A single M8 bolt squeezes a stack of copper plates and insulators with 20 kN. One of these parts sits at each end of the stack and spreads that force to where it is needed: onto a bar that lies 10 to 42 mm from the bolt on one side, and a spacer 10 to 36 mm from it on the other.

All sizes are from the bolt's axis and the stack's end face. The force arrives through a conical spring washer, 29 mm in diameter, resting on its rim. The bolt's insulating sleeve, 12 mm outside, stands 5.25 mm out of the stack. At one end the part lies in a moulded pocket, 75.7 x 38.7 mm; at the other, a 4 mm pin 23 mm from the bolt keys it to a copper plate. A sheet guard 26.5 mm wide is welded on over one of the washers.

When the next length is laid in, a rib passes 5.8 mm outside the end face, from 34 mm outward. Indoor air; 20,000 a year.

Force comes in at the middle and has to leave well to both sides, so this is a short beam, bent most at the bolt and hardly at its ends. It is 10 mm thick over the middle 32 mm and tapers to 3 mm at the ends. The taper also makes room: at 34 mm from the bolt it is 4.1 mm thick, and the passing rib clears it by 1.7 mm. A plate 10 thick throughout would be hit.

At 75 x 38 mm it fits the pocket with a few tenths of play. The flat crown takes the guard's feet and a round seat, 29.6 mm wide and 1 deep, that centres the spring washer. From the stack side a 12.5 mm socket, 6 deep, receives the end of the sleeve, and only the 8.4 mm bolt hole goes on. Pin holes on both sides let the plate go in either way round.

S355 gives strength in bending and still welds well. Taper, seat and socket are milled, and zinc protects the steel.

The part in OpenSCAD (millimetres):

```openscad
// Pressure plate.

$fn = 96;

BAR_SHORT = 10;
ANCHOR_D = 4;
SPACER_L = 26;
SPACER_X = BAR_SHORT + SPACER_L / 2;
PRESSURE_L = 75;
PRESSURE_H = 38;
PRESSURE_T = 10;
PRESSURE_EDGE = 3;
CROWN_X = 16;
BOLT_HOLE = 8.4;
SLEEVE_HOLE = 12.5;
SLEEVE_SOCKET = 6;
DISC_D = 29;
DISC_SEAT_D = DISC_D + 0.6;
DISC_SEAT = PRESSURE_T - 1;

eps = 0.01;

module through_hole(d) {
    translate([0, 0, -eps])
        cylinder(d = d, h = PRESSURE_T + 2 * eps);
}

// Its crown and tapered flanks carry the bolt's load out to the bar and the spacer block.
module blank() {
    rotate([90, 0, 0])
        linear_extrude(PRESSURE_H, center = true)
            polygon([
                [-PRESSURE_L / 2, 0],
                [PRESSURE_L / 2, 0],
                [PRESSURE_L / 2, PRESSURE_EDGE],
                [CROWN_X, PRESSURE_T],
                [-CROWN_X, PRESSURE_T],
                [-PRESSURE_L / 2, PRESSURE_EDGE]
            ]);
}

difference() {
    blank();

    through_hole(BOLT_HOLE);

    translate([0, 0, -eps])
        cylinder(d = SLEEVE_HOLE, h = SLEEVE_SOCKET + eps);

    translate([0, 0, DISC_SEAT])
        cylinder(d = DISC_SEAT_D, h = PRESSURE_T - DISC_SEAT + eps);

    for (x = [-SPACER_X, SPACER_X])
        translate([x, 0, 0])
            through_hole(ANCHOR_D);
}
```
